- Holds the cell in a toy quadcopter's body and keeps its power socket down. 30,000 a year.
- Datum: x from the centre plane, y rearward, z from the ground.
- Cell: 20 × 42 × 11 mm, lying flat, centred at y = 14 for balance; changed by hand. It presses down with 12 N in a hard landing.
- Strap: 10 × 0.8 mm, round the cell at y = 4.
- Side plates: inner faces at x = ±15.3, screws at (y, z) = (−30, 51.4) and (15, 51.4).
- Screws: 1.7 × 5 mm tapping screws, for the side plates and the hub alike.
- Below: plate edges at x = ±14 to ±15.3, z = 23.9; rear hub top at z = 34.2 with screw pilots at (±6.8, 29.6).
- Socket: 7.4 × 4 mm body through a 9 × 5.6 × 1.2 mm flange, which lies on a hub plinth at (0, 40.2), z = 42.1. Unplugging pulls with 15 N.
- Supply leads pass below at x = ±1.5, up to z = 37.5; from y = 18 forward they bend down to the control board at y = 12.4. An aerial rises at (−3.5, −25), leaning forward.

The tray has to bridge from the plate's edges in front to the hub behind, so it stands on two legs at y = −30 and two hollow feet screwed to the hub. Posts at the sides take the side plates' screws, and tie the frame across.

The floor is 1.1 mm of ABS with its top at z = 40, which clears the leads. Ribs 2.2 mm deep stiffen it under the cell; the one that runs across, at y = 11.8 to 13.1, hangs to z = 36.7 and passes about 1 mm clear of the leads' bend. Ahead of y = −17.4 only two side arms go on to the legs, because a full floor would meet the aerial.

End stops 5.5 mm high hold the cell with 0.3 mm of play at each end, and low fences at the corners keep it from sliding sideways. The strap runs through the outer two of five slots.

At the rear a hood closes over the socket's flange with a 1.1 mm roof. The pull on the plug goes into that roof and through two webs to the screwed feet. Slides in the mould form the screw holes in the posts' bosses, and its lower half reaches up under the bosses through gaps in the floor.

The model, in CadQuery:

```python
"""Battery tray. It stands on two legs in front, and on two feet that are screwed to the rear hub. A strap through its outer slots holds the cell."""

import math
import cadquery as cq

WALL = 1.1
DRAFT = 0.8
PLAY = 0.1
PILOT_D, CLEAR_D, BOSS_D = 1.35, 1.9, 3.8
BORE_DRAFT = 0.6
CAGE_X = 15.3
LUG_L = 4.2
EDGE_RIB_Z = 23.9
HUMP_Z = 34.2
RIB = 1.3
TRAY_SCREWS = [(-30, 51.4), (15, 51.4)]
CELL, CELL_Y = (20, 42, 11), 14  # 3.7 V 750 mAh pouch cell; it lies aft to balance the nose, and fingers pinch its end behind the side plates
TRAY_Z, TRAY_FRONT, POST_T = 40, -17.4, 1.3
TRAY_RIB_H, TRAY_STOP_H, FENCE_L, FENCE_H, CELL_PLAY = 2.2, 5.5, 4, 3.5, 0.3
CELL_BAY = (CELL_Y - CELL[1] / 2 - CELL_PLAY, CELL_Y + CELL[1] / 2 + CELL_PLAY)
TRAY_SLOTS, TRAY_SLOT, TRAY_SLOT_Y = (-11.3, -5.65, 0, 5.65, 11.3), (2.6, 13), 4
TRAY_FOOT, TRAY_FOOT_D = (6.8, 29.6), 5.9  # hollow feet, screwed to the rear hub
POWER = (7.4, 4, 6.5)
POWER_FLANGE = (9, 5.6, 1.2)
POWER_Y, POWER_Z = 40.2, 42.1  # in the open bay behind the cell, where finger and thumb reach in from both sides with the canopy on


def across(half):
    """A whole outline from its right half."""
    return [*half, *((-x, y) for x, y in reversed(half) if x)]


def block(x0, x1, y0, y1, z, height, taper=0):
    """A block that starts at z and narrows away from it."""
    center = ((x0 + x1) / 2, (y0 + y1) / 2, z)
    return cq.Workplane("XY", origin=center).rect(abs(x1 - x0), abs(y1 - y0)).extrude(height, taper=taper)


def flared(x, y0, y1, top, bottom, taper):
    """A block with its size given at the top, which widens towards the bottom."""
    grow = (top - bottom) * math.tan(math.radians(taper))
    return block(-x - grow, x + grow, y0 - grow, y1 + grow, bottom, top - bottom, taper)


def discs(places, d, z, height, taper=0):
    return cq.Workplane("XY", origin=(0, 0, z)).pushPoints(places).circle(d / 2).extrude(height, taper=taper)


def both(x, y):
    return [(x, y), (-x, y)]


def lean(height):
    return height * math.tan(math.radians(DRAFT))


def socket_room():
    """Inside of the tray's hood, which goes over the battery socket's flange and its plinth."""
    x, top = POWER_FLANGE[0] / 2 + PLAY, POWER_Z + POWER_FLANGE[2]
    return flared(x, CELL_BAY[1] + WALL, POWER_Y + POWER_FLANGE[1] / 2 + PLAY, top, HUMP_Z, BORE_DRAFT)


floor, inner, (front, back) = TRAY_Z - WALL, CELL[0] / 2 + CELL_PLAY, CELL_BAY
(first, _), (last, _) = TRAY_SCREWS
post_x, half, tail_x = CAGE_X - POST_T, BOSS_D / 2, inner + WALL
plan = [(inner - 3, TRAY_FRONT), (CAGE_X - LUG_L, first + half), (post_x, first + half), (post_x, first - half), (CAGE_X, first - half), (CAGE_X, last + half), (post_x, last + half), (post_x, last - half), (CAGE_X - LUG_L, last - half),
        (CAGE_X - LUG_L, last + half), (tail_x, last + half), (tail_x, back + WALL)]
hood_x, hood_y, hood_z = POWER_FLANGE[0] / 2 + PLAY + WALL, POWER_Y + POWER_FLANGE[1] / 2 + PLAY + WALL, POWER_Z + POWER_FLANGE[2] + WALL

tray = (
    cq.Workplane("XY", origin=(0, 0, floor))
    .polyline(across(plan)).close().extrude(WALL)
    .pushPoints([(x, TRAY_SLOT_Y) for x in TRAY_SLOTS])
    .slot2D(TRAY_SLOT[1], TRAY_SLOT[0], 90).cutThruAll()
)
for y, out in ((front, -1), (back, 1)):  # end stops of the cell, braced by fences at their corners
    tray = tray.union(block(-tail_x, tail_x, y, y + out * WALL, TRAY_Z, TRAY_STOP_H, BORE_DRAFT))
    for way in (1, -1):
        tray = tray.union(block(way * inner, way * tail_x, y + out * WALL, y - out * FENCE_L, TRAY_Z, FENCE_H, BORE_DRAFT))
tray = tray.union(flared(hood_x, back + WALL / 2, hood_y, hood_z, floor, BORE_DRAFT))  # the hood takes the pull on the battery socket
for way in (1, -1):  # webs from the hood to the feet
    tray = tray.union(block(way * (hood_x - WALL + 0.1), way * hood_x, TRAY_FOOT[1], hood_y, floor, HUMP_Z + 1 - floor, BORE_DRAFT))
tray = tray.cut(socket_room())
tray = tray.cut(flared(POWER[0] / 2 + PLAY, POWER_Y - POWER[1] / 2 - PLAY, POWER_Y + POWER[1] / 2 + PLAY, hood_z, hood_z - WALL, 5))
tray = tray.union(block(-CAGE_X, CAGE_X, last - half - RIB, last - half, floor, -TRAY_RIB_H))  # ribs under the cell, from the rear posts to the feet
for x, y in both(*TRAY_FOOT):
    tray = tray.union(block(x - WALL / 2, x + WALL / 2, last - half, y, floor, -TRAY_RIB_H))
tray = (
    tray.union(discs(both(*TRAY_FOOT), TRAY_FOOT_D, floor, HUMP_Z - floor, DRAFT))
    .cut(discs(both(*TRAY_FOOT), BOSS_D, TRAY_Z, HUMP_Z + WALL - TRAY_Z, DRAFT))
    .cut(discs(both(*TRAY_FOOT), CLEAR_D, HUMP_Z, WALL))
)
for way in (1, -1):
    tray = tray.union(block(way * (CAGE_X - WALL), way * CAGE_X, first - half, last + half, floor, -TRAY_RIB_H))  # edge rib
    tray = tray.union(block(way * post_x, way * CAGE_X, first - half, first + half, floor, EDGE_RIB_Z - floor, BORE_DRAFT))  # leg
    for y, z in TRAY_SCREWS:  # posts and bosses for the side plates' screws
        post = [(post_x, TRAY_Z), (CAGE_X, TRAY_Z), (CAGE_X, z), (post_x - lean(z - TRAY_Z), z)]
        screw = cq.Workplane("YZ", origin=(way * CAGE_X, y, z))
        tray = (
            tray.union(cq.Workplane("XZ", origin=(0, y, 0)).polyline([(way * x, height) for x, height in post]).close().extrude(half, both=True))
            .union(screw.circle(BOSS_D / 2).extrude(-way * LUG_L))
            .cut(screw.circle(PILOT_D / 2).extrude(-way * LUG_L))
        )

result = tray
```
